Design the front link of a parallelogram seatpost. With the lower pivot as datum, the upper one lies 48 mm along x; y points to the rear.

At each pivot the link goes outside a lug that measures 20 mm over its bush flanges, with an eye of up to 8 mm radius. The pins are 8 mm, 32.2 mm long, with an 11 mm countersunk head at one side. At the other side an M5 countersunk screw draws the pin's end against a floor 4 mm thick. The pins must not pinch the lugs. The post leaves 8.5 mm free below the lower pivot, and the head 10 mm around the upper.

A rubber spring lies behind the link, its face 4.5 mm behind the line of pivots. Its 5.5 mm wide tongue reaches to 1.8 mm behind that line and slides about 5 mm lengthwise.

Tension reaches 3.9 kN. Rain and salt. 30,000 a year.

The pins fix the width: 32.2 mm of pin, less 0.2 mm so that its head stays off its countersink, plus the 4 mm floor makes 36 mm. I forge the link solid in 7075-T6 and cut both forks with side and face cutters, 20.2 mm wide and 9.5 mm deep from the pivot, which clears an 8 mm eye by 1.5 mm.

Each fork has one ear bored through and one bored blind. The screw clamps the pin on that floor, so tightening does not draw the ears together.

Eyes of 8 mm radius stay within the room at both ends. The ears' net section is about 110 mm², so 3.9 kN gives only some 35 MPa. The waist is 12 mm thick. A groove 6 mm wide with its floor at y = 1.5 guides the tongue with 0.25 mm on each side, and runs into both forks, so the tongue can slide and a cutter can pass straight through.

The model, in CadQuery:

```python
"""Front link."""

from math import acos, atan2, cos, degrees, hypot, radians, sin
import cadquery as cq


def step(point, length, angle):
    return (point[0] + length * cos(radians(angle)), point[1] + length * sin(radians(angle)))


LINK = 48
WIDE, NARROW = 36, 18  # over the ears, and over the inner members
EYE = 8
DRAFT, EDGE = 2, 1
BUSH_BORE = 8
FLANGE_T = 1
END_PLAY = 0.2
FORK = NARROW + 2 * FLANGE_T + END_PLAY
CAP_D = 11
CAP_RIM = 0.3
SINK_D = CAP_D + 2 * CAP_RIM
SCREW_HOLE = 5.3
EAR_FLOOR = 4
FRONT_LINK = [(0, 0, EYE), (9, -17.5, -10), (LINK - 9, -17.5, -10), (LINK, 0, EYE), (LINK - 11.5, 14.5, -10), (11.5, 14.5, -10)]
FORK_DEPTH = 9.5  # pivot to the floor of a fork
GROOVE_W, GROOVE_FLOOR = 6, 1.5  # the block's tongue slides 5 mm along it


def belt(circles):
    """The outline of a belt that runs round the circles."""
    pairs = list(zip(circles, circles[1:] + circles[:1]))
    normals = [degrees(atan2(b[1] - a[1], b[0] - a[0]) - acos((a[2] - b[2]) / hypot(b[0] - a[0], b[1] - a[1])))
               for a, b in pairs]
    outline = cq.Workplane("XY").moveTo(*step(circles[0], circles[0][2], normals[0]))
    for (a, b), leave, after in zip(pairs, normals, normals[1:] + normals[:1]):
        wrap = (after - leave) % 360 - (360 if b[2] < 0 else 0)
        start, middle, end = [step(b, b[2], leave + wrap * k) for k in (0, 0.5, 1)]
        outline = outline.lineTo(*start).threePointArc(middle, end)
    return outline.close()


def slab(outline, width, edge=EDGE):
    """A forged plate, drafted both ways from XY, with round edges."""
    return (
        outline.extrude(width / 2, taper=DRAFT)
        .faces(">Z").edges().fillet(edge)
        .mirror("XY", union=True)
    )


def axle_hole():
    """The bore through the far ear and into the near one, with the screw's hole and two countersinks."""
    bore, screw, sink = BUSH_BORE / 2, SCREW_HOLE / 2, SINK_D / 2
    top = WIDE / 2
    return (
        cq.Workplane("XZ")
        .polyline([
            (0, -top - 1),
            (sink + 1, -top - 1),
            (bore, -top + sink - bore),
            (bore, top - EAR_FLOOR),
            (screw, top - EAR_FLOOR),
            (screw, top - sink + screw),
            (sink + 1, top + 1),
            (0, top + 1),
        ])
        .close()
        .revolve(360, (0, 0), (0, 1))
    )


def front_link_forging():
    return slab(belt(FRONT_LINK), WIDE)


forks = cq.Workplane("XY").pushPoints([(0, 0), (LINK, 0)]).box(2 * FORK_DEPTH, 30, FORK)
groove = (
    cq.Workplane("XY", origin=(0, GROOVE_FLOOR, 0))
    .box(LINK, EYE, GROOVE_W, centered=(False, False, True))
)

link = (
    front_link_forging()
    .cut(forks)
    .cut(axle_hole())
    .cut(axle_hole().translate((LINK, 0, 0)))
    .cut(groove)
)

result = link
```
